Two servo motors in a robot's arm hang shaft-down through parts of one design, which also set the belt tension. Origin: motor axis, on the rim that the part lies on; x along the belt; mm.

- Rim: M4 threads at (±22, ±41). The screws have 9 mm washers.
- Motor, on top: flange 60 square, pilot 50 across and 3 high, four M4 x 12 screws on a 70 circle at 45° through a 7 mm flange. Their tips must not stand out below.
- Adjustment: 2 each way along x. At one motor a screw pushes on the part's front edge. At the other a wall rises from the rim 34.5 in front of the motor axis, across the part's way.
- Under one motor hangs a brake bracket: M4 screws at (±15, ±30), two 3 mm dowels at (0, ±30). It must be concentric with the motor within 0.1.
- Load: belt pull of 140 N at peak.
- The cover inside is 92 wide.
- 800 a year.

Both motors and the bracket screw into this part, and the motor screws leave only 12 - 7 = 5 mm for it. So it is 5 mm thick, and of steel: 5 mm is 1.25 diameters of M4 thread, which is short for aluminium but enough in S235.

The blank is laser-cut, 64 x 91 mm with 3 mm corners, and zinc-plated. Its width just passes inside the cover. Four slots at (±22, ±41) let it slide 2.5 mm each way, and the washers bridge them so that the heads do not sink into their edges. The motor with the wall in front sets the length: a plate of 66 mm meets that wall after 34.5 - 33 = 1.5 mm, 0.5 short of the 2 mm that it needs, and one of 64 mm has 34.5 - 32 = 2.5 mm. At the other motor the shorter plate's edge lies 1 mm further from the screw that pushes on it. An M4 x 20 there has just 2 mm left under its head, with nothing to spare for tolerances, so that screw's designer is asked for an M4 x 25.

Laser edges are too rough to centre anything. The 50 mm pilot bore is therefore bored, and the two dowel holes at (0, ±30) are reamed to 2.98 in the same clamping. That keeps the brake on the motor's axis, and the dowels sit tight here. Every plate has the bracket's holes, though one of the two motors does not use them: one part number costs less than two.

The model, in FreeCAD:

```python
"""Motor plate."""

import math
import FreeCAD as App
import Part
from FreeCAD import Vector

LEAD_IN = 0.5
CLEAR = {3: 3.4, 4: 4.5, 5: 5.5, 10: 11}
FRAME_60 = dict(square=60, corners=79, flange=7, pilot=50, circle=70, screw=4, shaft=14, shaft_l=30, key=5, key_top=9, end=4)
RIM_Y = 41
PIN_D = 3
PIN_FIT = 0.02
PLATE_L, PLATE_W, PLATE_T, PLATE_R, PLATE_SCREW_X, SLOT_PLAY = 64, 91, 5, 3, 22, 2.5
LEG_Y = 30
LEG_SCREW_X = 15
LEG_PINS = [(0, -LEG_Y), (0, LEG_Y)]
LEG_SCREWS = [(x, y) for x in (-LEG_SCREW_X, LEG_SCREW_X) for y in (-LEG_Y, LEG_Y)]
PLATE_SCREWS = [(x, y) for x in (-PLATE_SCREW_X, PLATE_SCREW_X) for y in (-RIM_Y, RIM_Y)]


def polar(r, angle):
    return r * math.cos(math.radians(angle)), r * math.sin(math.radians(angle))


def circle_of(d, count, start=0):
    return [polar(d / 2, start + k * 360 / count) for k in range(count)]


def motor_holes(frame):
    return circle_of(frame["circle"], 4, 45)


def holes(d, z0, z1, at):
    return [Part.makeCylinder(d / 2, abs(z1 - z0), Vector(x, y, min(z0, z1))) for x, y in at]


def section(points):
    """A half section, as (radius, z), to revolve."""
    corners = [Vector(r, 0, z) for r, z in points]
    return Part.Face(Part.makePolygon(corners + corners[:1]))


def seat(d, mouth, floor):
    """A round seat with a lead-in at its mouth."""
    way = math.copysign(LEAD_IN, floor - mouth)
    profile = section([(0, mouth), (d / 2 + LEAD_IN, mouth), (d / 2, mouth + way), (d / 2, floor), (0, floor)])
    return profile.revolve(Vector(0, 0, 0), Vector(0, 0, 1), 360)


def slots(at):
    r = CLEAR[4] / 2
    tools = []
    for x, y in at:
        left, right = x - SLOT_PLAY, x + SLOT_PLAY
        wire = Part.Wire([
            Part.LineSegment(Vector(left, y - r, 0), Vector(right, y - r, 0)).toShape(),
            Part.Arc(Vector(right, y - r, 0), Vector(right + r, y, 0), Vector(right, y + r, 0)).toShape(),
            Part.LineSegment(Vector(right, y + r, 0), Vector(left, y + r, 0)).toShape(),
            Part.Arc(Vector(left, y + r, 0), Vector(left - r, y, 0), Vector(left, y - r, 0)).toShape(),
        ])
        tools.append(Part.Face(wire).extrude(Vector(0, 0, PLATE_T)))
    return tools


plate = Part.makeBox(PLATE_L, PLATE_W, PLATE_T, Vector(-PLATE_L / 2, -PLATE_W / 2, 0))
plate = plate.makeFillet(PLATE_R, [e for e in plate.Edges if e.BoundBox.ZLength > PLATE_T / 2])

cuts = slots(PLATE_SCREWS)
cuts.append(seat(FRAME_60["pilot"], PLATE_T, 0))
cuts += holes(PIN_D - PIN_FIT, 0, PLATE_T, LEG_PINS)
cuts += holes(4, 0, PLATE_T, motor_holes(FRAME_60) + LEG_SCREWS)

result = plate.cut(cuts)
Part.show(result)
```
